- The wearer's side of the cover over an exoskeleton's left lower thigh; it keeps his leg off the knee's cylinder.
- Datum: hip axis in the leg's middle plane; x forward, z up, w toward the wearer.
- The cover's rim at w = 42.8 runs 7 outside (−72, −108), (−115, −173), (−136, −225), (−118, −268), (−64, −356), (40, −412), (72, −410), (86, −363). Its upper front edge falls from (−67, −242) to (22, −311) and (60, −326).
- An aluminium ear with its face at w = 14 has 4.5 holes at (29, −346) and (36, −384). M4 screws pass from the wearer's side into the cover.
- The cover's far flank needs a hold for a 3.5 mm tapping screw at (66, −342), w = −43.
- A cuff block, 42 × 20, comes through at x = 0, centred at z = −340 or −315. Its webbing lies at w = 50.
- The knee, at z = −440, needs a radius of 48.
- Five a year.

The webbing crosses this part at w = 50, so nothing may stand higher. I make a tray whose face ends exactly there. It is 6.8 deep with a 2.5 wall, and the strap runs from block to liner without a step. The edges are rounded by 7.

The cuff block has two heights, so one opening serves both: 43 wide and 20 + 25 + 1 = 46 high, which leaves at least 0.5 round the block. At the upper height the block's own front corner reaches past the tray's sloping edge, so the opening stays open there. A plain rectangle would run out between (13.6, −304.5) and (21.5, −310.5) and leave two points beside the leg, the sharper one of 38°, so I round both by 3. A curve of 48 radius clears the knee.

Two 13 mm posts reach the ear at w = 14 and take the clamping force. Their screw heads sink into 8.5 bores, away from the leg. A third post, 9 thick and 92 long, crosses the whole cover to its far flank. A 2.8 hole in its end takes the tapping screw and ties that wall to the liner.

Long posts on a thin tray, at five a year, suit powder printing in PA12: the powder supports them while they are built.

The part in build123d (millimetres):

```python
"""Lower thigh liner left. Drawn from the hip axis with y = -w, then turned 45 degrees about that axis, as it stands in the printer."""

import functools
from math import acos, atan2, cos, degrees, dist, radians, sin
from types import SimpleNamespace as Sizes
from build123d import *

THIGH = 440
TONGUE = 14
CHEEK = 29
THIGH_FIT = Sizes(x=2, screws=(-300, -325), pitch=25, steps=(-1, 0, 1), top=-292, cheeks=-388)  # 415 to 465; the knee cylinder's anchor pin moves by as many holes
THIGH_FIXINGS = dict(upper=[(0, -103), (0, -204)], lower=[(29, -346), (36, -384)])
WALL, SEAM, LEG_EDGE, LINER_Y, PRINT_TILT = 2.5, 0.2, 7, -43, 45
THIGH_LOWER = [((-43, 28), [(-72, -108), (-115, -173), (-136, -225), (-118, -268), (-64, -356), (40, -412), (72, -410), (86, -363), (57, -330)]),
               ((43,), [(-72, -118), (-105, -178), (-130, -228), (40, -410), (66, -408), (79, -364), (52, -333)]),
               ((50,), [(-108, -232), (-110, -276), (-63, -355), (40, -362)])]  # it stays 25 clear of the calf's cover at the knee's stop, as ISO 13854 asks for a finger
CREASE = 1
KNEE_CREASE = [(-4, -370), (28, -404)]
THIGH_POST = (66, -342)
CUFF_Z = -340
CUFF_BLOCK = (21, 10)
X = Vector(1, 0, 0)
Y = Vector(0, 1, 0)
CUT = Mode.SUBTRACT
STANDING = (Align.CENTER, Align.CENTER, Align.MIN)


def polar(radius, angle, centre=(0, 0)):
    return centre[0] + radius * cos(radians(angle)), centre[1] + radius * sin(radians(angle))


def outline(*corners):
    """A polygon; a third number rounds that corner."""
    with BuildSketch() as s:
        with BuildLine():
            Polyline(*[c[:2] for c in corners], close=True)
        make_face()
        for c in corners:
            if len(c) > 2:
                fillet(s.vertices().sort_by_distance((*c[:2], 0))[0], c[2])
    return s.sketch


def box(u0, u1, v0, v1, radius=0):
    with BuildSketch() as s:
        with Locations(((u0 + u1) / 2, (v0 + v1) / 2)):
            Rectangle(abs(u1 - u0), abs(v1 - v0))
        if radius:
            fillet(s.vertices(), radius)
    return s.sketch


def discs(d, *centres):
    with BuildSketch() as s:
        with Locations(*(centres or [(0, 0)])):
            Circle(d / 2)
    return s.sketch


def lobes(*circles):
    """The outline that a belt takes round circles (u, v, radius), listed anticlockwise."""
    pairs = list(zip(circles, circles[1:] + circles[:1]))
    normals = [degrees(atan2(b[1] - a[1], b[0] - a[0]) - acos((a[2] - b[2]) / dist(a[:2], b[:2]))) for a, b in pairs]
    with BuildSketch() as s:
        with BuildLine():
            for k, (a, b) in enumerate(pairs):
                sweep_angle = (normals[k] - normals[k - 1]) % 360
                ThreePointArc(*[polar(a[2], normals[k - 1] + sweep_angle * f, a) for f in (0, 0.5, 1)])
                Line(polar(a[2], normals[k], a), polar(b[2], normals[k], b))
        make_face()
    return s.sketch


def along_x(sketch, a, b, mode=Mode.ADD):
    """Extrudes a sketch in (y, z)."""
    extrude(Plane.YZ.offset(a) * sketch, b - a, dir=X, mode=mode)


def along_y(sketch, a, b, mode=Mode.ADD):
    """Extrudes a sketch in (x, z)."""
    extrude(Plane.XZ.offset(-a) * sketch, b - a, dir=Y, mode=mode)


def holes(mouths, way, d, depth, lead=0):
    with Locations(*[Plane(tuple(at), z_dir=way) for at in mouths]):
        Cylinder(d / 2, depth, align=STANDING, mode=CUT)
        if lead:
            Cone(d / 2 + lead, d / 2, lead, align=STANDING, mode=CUT)


def on_y(y, points):
    return [(x, y, z) for x, z in points]


def pod(layers, radius):
    """A faceted body with all edges rounded."""
    with BuildPart() as p:
        ConvexPolyhedron([(x, y, z) for ys, corners in layers for y in ys for x, z in corners])
        offset(amount=radius)
    return p.part


def on_end(part):
    """A long piece, as it stands in the printer."""
    with BuildPart() as p:
        add(part, rotation=(0, PRINT_TILT, 0))
    return p.part


@functools.cache
def thigh_lower_skin():
    with BuildPart() as p:
        add(pod(THIGH_LOWER, LEG_EDGE))
        along_x(lobes(*[(*end, 1.2) for end in KNEE_CREASE]), 60, 120, CUT)
        add(pod(THIGH_LOWER, LEG_EDGE - CREASE))
        add(pod(THIGH_LOWER, LEG_EDGE - WALL), mode=CUT)
        along_y(outline((-67, -85), (-78, -159, 60), (-67, -242, 20), (22, -311, 20), (60, -326), (140, -326), (140, -85)), -60, 70, CUT)
        along_y(discs(96, (0, -THIGH)), -60, 70, CUT)
        along_y(box(-80, 60, -440, -352), LINER_Y - SEAM, 36, CUT)
        along_y(box(-7, 2, -400, -388), 30, 47.5, CUT)  # the wall ends in a land at the knee's hub
    return p.part


def liner(skin, fixings, face):
    with BuildPart() as p:
        add(skin)
        split(bisect_by=Plane.ZX.offset(LINER_Y - SEAM), keep=Keep.BOTTOM)
        along_y(discs(13, *fixings), LINER_Y - 6, -face)
        holes(on_y(-face, fixings), -Y, 4.5, 40)
        holes(on_y(-face - 5, fixings), -Y, 8.5, 40)
    return p.part


@functools.cache
def make_lower_thigh_liner_left():
    wide, high = (half + 0.5 for half in CUFF_BLOCK)
    low, top = CUFF_Z - high, CUFF_Z + THIGH_FIT.pitch + high
    with BuildPart() as p:
        add(liner(thigh_lower_skin(), THIGH_FIXINGS["lower"], TONGUE))
        along_y(discs(9, THIGH_POST), LINER_Y - 6, -LINER_Y)
        holes(on_y(-LINER_Y, [THIGH_POST]), -Y, 2.8, 11)
        # the cuff's block, at either height; the opening runs out through the sloping edge, and both points that it leaves there are rounded
        along_y(outline((-wide, low, 6), (wide, low, 6), (wide, -310.7, 3), (40, -318), (40, -286), (-10, -286.1), (13.7, top, 3), (-wide, top, 6)), -60, -CHEEK, CUT)
    return on_end(p.part)


result = make_lower_thigh_liner_left()
```
